This lid closes an oil tank inside a rim of 794 x 594 mm and carries a hydraulic unit's equipment, including a 120 kg valve block on two pads at x -306 and 220, y 143 to 263. From the middle, as x/y, it takes M6 lid screws at ±66, ±198, ±330/±276 and ±375/±100; M8 motor screws at 69, 194/-187, -47; M6 cooler screws at -126, -78/-226, 32; a filter's 36 mm spigot at -217/-214 with M6 on a 72 mm square; a breather's 28 mm neck at 347/55 with three M5 on a 47 mm circle; pipes of 22 mm at 268/-212 and 10 mm at 75/-222 in 3 mm grommets; M10 lifting eyes at -245/-40 and 342/118; and small screws for clips, clamps and a gauge bar. Make 200 a year.

Everything stands on this plate and lifts off with it, so it is one flat sheet of S235, 6 mm thick. That gives an M6 screw one diameter of thread without nuts inside the tank. The motor's M8 and the eyes' M10 need more, and their threads run on into pieces welded underneath.

The valve block is the heaviest load. One pad may take 0.6 x 120 kg x 9.81 = 0.7 kN, 73 mm from the rear row of screws. Across the 552 mm between the rows that bends the plate by 45 N m. A strip as wide as the 132 mm screw pitch would see 57 MPa.

The plate is 786 x 586 mm, 4 mm clear of the rim all round, so it drops in easily. Pipe holes of 28 and 16 mm leave room for the grommets. A laser cuts the outline, and the threads are tapped afterwards.

The part in CadQuery (millimetres):

```python
"""Lid. Carries all the equipment, and lifts off with it on a sling of three legs, 1.5 m or longer; its top face is z = 0.

For the lift, three eye bolts are screwed in round the centre of mass: two into the lid's pads, one into the manifold's top."""

import math
import cadquery as cq

G14 = (13.16, 1.337)
G12 = (20.96, 1.814)
M5 = (5, 0.8)
M6 = (6, 1)
M8 = (8, 1.25)
M10 = (10, 1.5)
CLEAR = {3: 3.4, 4: 4.5, 5: 5.5, 6: 6.6, 8: 9, 10: 11, 16: 17}
LID, LID_T = (786, 586, 5), 6  # length, width, corner radius; thickness
RAIL_SCREW_X, RAIL_SCREW_Y = (-330, -198, -66, 66, 198, 330), 276
END_SCREW_X = 375
END_SCREW_Y = (-100, 100)
BREATHER_AT, BREATHER_HOLE, BREATHER_PCD = (347, 55), 30, 47
LID_EYES = [(-245, -40), (342, 118)]
FLANGE_X = 250
AXIS_Y = -117
MOTOR_HOLES = [(x, y) for x in (-181, -56) for y in (-70, 70)]  # IEC 90L feet, 140 x 125
MOTOR_GLAND_Y = -104
PUMP_PORT_X = 18
PUMP_PORT_Y = 55
COOLER_AT = (-47, -97)
COOLER_PORTS = 250
COOLER_HOLES = [(x, y) for x in (-79, -31) for y in (-129, 129)]
RETURN_AT = (-217, -214)
RETURN_HOLES = [(x, y) for x in (-36, 36) for y in (-36, 36)]
RETURN_LID_HOLE = 38
STATION_PITCH = 57
STATIONS = [-153 + k * STATION_PITCH for k in range(7)]
BAR_X = -END_SCREW_X
BAR_FIXING_Y = (-205, -5)
COOLER_ELBOW = (G14, 10, 15, 19, 22, 42)
SUCTION_ELBOW = (G12, 22, 24, 28, 40, 70)
LINE_CLAMP_X = (-130, -25)
LINE_CLAMP_SCREW_Y = (67.5, 122.5)
COOLER_TUBE_X = 75
GROMMET_WALL = 3
MOTOR_CLIP, SWITCH_CLIP = 13, 11.5  # screw from the cable's axis
LANES = [x + STATION_PITCH / 2 for x in STATIONS]  # between the stations, clear of coils, knobs and hoses
MOTOR_LANE_X, FAN_LANE_X, FAN_LANE_Y, LAST_CLIP_Y, GUTTER_Y = 305, 268, 0, 118, 289
MOTOR_CLIPS = [(200, AXIS_Y + MOTOR_GLAND_Y, -90), (245, -20, 180), (MOTOR_LANE_X, LAST_CLIP_Y, 0)]  # x, y, and the way to the screw
FAN_CLIPS = [(40, FAN_LANE_Y, 90), (165, FAN_LANE_Y, 90), (FAN_LANE_X, LAST_CLIP_Y, 180)]
GUTTER_CLIPS = [(x, GUTTER_Y, -90) for x in (-310, LANES[0], LANES[3])]  # along the rear rim, behind the lid's screws
CLIPS = {MOTOR_CLIP: MOTOR_CLIPS, SWITCH_CLIP: GUTTER_CLIPS + FAN_CLIPS}


def on_lid(origin, places):
    return [(origin[0] + x, origin[1] + y) for x, y in places]


RAIL_SCREWS = [(x, y) for y in (-RAIL_SCREW_Y, RAIL_SCREW_Y) for x in RAIL_SCREW_X]
END_SCREWS = [(x, y) for x in (-END_SCREW_X, END_SCREW_X) for y in END_SCREW_Y]
BAR_FIXINGS = [(BAR_X, y) for y in BAR_FIXING_Y]  # tapped in the lid itself: they hold the gauge bar when the lid's screws are out
MOTOR_SCREWS = on_lid((FLANGE_X, AXIS_Y), MOTOR_HOLES)
BREATHER_HOLES = [(BREATHER_PCD / 2 * math.cos(math.radians(a)), BREATHER_PCD / 2 * math.sin(math.radians(a))) for a in (30, 150, 270)]
SUCTION_AT = (FLANGE_X + PUMP_PORT_X, AXIS_Y - PUMP_PORT_Y - SUCTION_ELBOW[4])
COOLER_TUBE_AT = (COOLER_TUBE_X, COOLER_AT[1] - COOLER_PORTS / 2)
LID_HOLES = [
    (CLEAR[6], RAIL_SCREWS + END_SCREWS),
    (BREATHER_HOLE, [BREATHER_AT]),
    (RETURN_LID_HOLE, [RETURN_AT]),
    (SUCTION_ELBOW[1] + 2 * GROMMET_WALL, [SUCTION_AT]),
    (COOLER_ELBOW[1] + 2 * GROMMET_WALL, [COOLER_TUBE_AT]),
]
CLIP_SCREWS = [(round(x + clip * math.cos(math.radians(way)), 3), round(y + clip * math.sin(math.radians(way)), 3)) for clip, places in CLIPS.items() for x, y, way in places]
LINE_CLAMP_SCREWS = [(x, y) for x in LINE_CLAMP_X for y in LINE_CLAMP_SCREW_Y]
LID_THREADS = [(M6, on_lid(COOLER_AT, COOLER_HOLES) + on_lid(RETURN_AT, RETURN_HOLES) + BAR_FIXINGS + LINE_CLAMP_SCREWS), (M5, on_lid(BREATHER_AT, BREATHER_HOLES) + CLIP_SCREWS), (M10, LID_EYES)]

length, width, corner_radius = LID
lid = cq.Workplane("XY").rect(length, width).extrude(-LID_T).edges("|Z").fillet(corner_radius)
for d, places in LID_HOLES:
    lid = lid.pushPoints(places).hole(d)
for size, places in (*LID_THREADS, (M8, MOTOR_SCREWS)):
    lid = lid.pushPoints(places).hole(size[0])

result = lid
```
